The joint between a link and a gripper finger needs something smooth to turn on, because the M3 screw that holds the joint together has a thread along its length. Datum is the middle of the joint.

The link's aluminium eye is reamed to 5.00 mm and is 17.7 mm long. On each side is a 2 mm plate of 5052 aluminium with a 3.2 mm hole, and the plates' inner faces belong at ±9 mm. The screw and its locknut are tightened to 0.6 N m, about 1 kN, and the link must still turn freely.

The link swings through up to 39° at every grip and carries up to 67 N, or 266 N if one finger jams. Grease goes in at assembly. The yearly need is 2,000.

A plain tube takes the clamping force, so the nut can be fully tight while the link turns freely. It is 18 mm long, which leaves the 17.7 mm eye 0.3 mm of end play. The outside is 4.95 mm, for 0.05 mm of clearance in the eye. The 3.1 mm bore passes the screw.

That leaves a wall of 0.9 mm, and the end faces need care. With 0.2 mm edge breaks, each ring is 6.6 mm², so 1 kN presses on the plate with 150 MPa. That is acceptable on 5052 sheet, but larger chamfers would soon dent it.

Stainless 303 runs well against greased aluminium and is easy to turn. The sleeve is drilled, turned and parted off in one chucking, so bore and outside are concentric, then faced to length. The bearing pressure in use is 67 / (4.95 × 17.7) = 0.8 MPa, and 3 MPa in a jam.

The model, in build123d:

```python
"""Link sleeve. The link screw clamps it between the side plates, and the link turns on it."""

from build123d import *

JOURNAL_D = 4.95
SHOULDER_EDGE, SLEEVE_BORE = 0.2, 3.1
FINGER_W = 18

with BuildPart() as sleeve:
    Cylinder(JOURNAL_D / 2, FINGER_W)
    Hole(SLEEVE_BORE / 2)
    chamfer(sleeve.edges().filter_by(GeomType.CIRCLE), SHOULDER_EDGE)

result = sleeve.part
```
